Where wires leave a robot joint's central tube they bend over its mouth and twist a full turn each way, for years. Design the piece that protects them there. The aluminium tube is 24.98 mm outside and 20 mm inside, with a flat 0.5 mm deep along one side. A PTFE liner inside it, with a 19.2 mm bore, has a 0.4 mm thick collar, 24 mm across, that lies on the tube's end and must be held down. An encoder ring can reach to within 2.4 mm of the tube's end. Plugs that need 19 mm must pass, and a fitter must be able to push the piece on without tools. 8,000 a year.

The wires rub here, so the piece is acetal: slippery, hard-wearing and easy to mould at 8,000 a year. It is a small ring, 28 mm across and 4.8 mm high.

Its skirt reaches 2.8 mm down from the top of the liner's collar. Less the collar's 0.4 mm, that is 2.4 mm of tube, just the length the encoder ring leaves free. The skirt's bore is 24.72 mm, so it stretches by 0.26/24.72 = 1% over the tube and grips by itself. The tube's flat only interrupts the grip on one side. A 0.3 mm chamfer starts it.

Above, a lip 2 mm high turns inward to a 19.2 mm bore, flush with the liner. It presses the collar onto the tube's end and lets the plugs through. The lip's inner edge has a 1.8 mm radius and its outer edge 1 mm, so the wires never meet a corner. The outside tapers by 0.1 mm a side to leave the mould.

The model, in OpenSCAD:

```openscad
// Large cable bush. z = 0 is the top of the liner's collar, 0.4 above the tube's end; the skirt reaches down to -z.

$fn = 96;

FIT = 0.01;  // a side: a bearing's or an encoder's ring is this loose where it slides or is bonded
// the bush on the cable tube's mouth
BUSH_SEAT = 2.8;
BUSH_WALL = 1.5;
BUSH_LIP = 2;
BUSH_GRIP = 0.13;
LINER = 0.4;  // the wall of the cable tube's PTFE liner, whose collar the bush holds down

ring_seat = 25;
tube_bore = 20;

bore = tube_bore / 2 - LINER;
seat = ring_seat / 2 - FIT - BUSH_GRIP;
outer = ring_seat / 2 + BUSH_WALL;
lead = 0.3;

// The arc of radius r that rounds an outer corner, counterclockwise.
function rounded(before, here, after, r, steps = $fn / 4) =
    let (
        back = (before - here) / norm(before - here),
        on = (after - here) / norm(after - here),
        half = acos(back * on) / 2,
        middle = here + (back + on) / norm(back + on) * r / sin(half),
        start = here + back * r / tan(half) - middle,
        from = atan2(start[1], start[0]),
        sweep = 180 - 2 * half
    )
    [for (i = [0 : steps]) let (a = from + sweep * i / steps) middle + r * [cos(a), sin(a)]];

// Half a section of the bush, from [radius, z] points.
module section() {
    foot = [outer + 0.1, -BUSH_SEAT];
    rim = [outer, BUSH_LIP];
    mouth = [bore, BUSH_LIP];
    collar = [bore, 0];
    polygon(concat(
        [[seat, -BUSH_SEAT + lead], [seat + lead, -BUSH_SEAT], foot],
        rounded(foot, rim, mouth, 1),
        rounded(rim, mouth, collar, 1.8),
        [collar, [seat, 0]]
    ));
}

rotate_extrude() section();
```
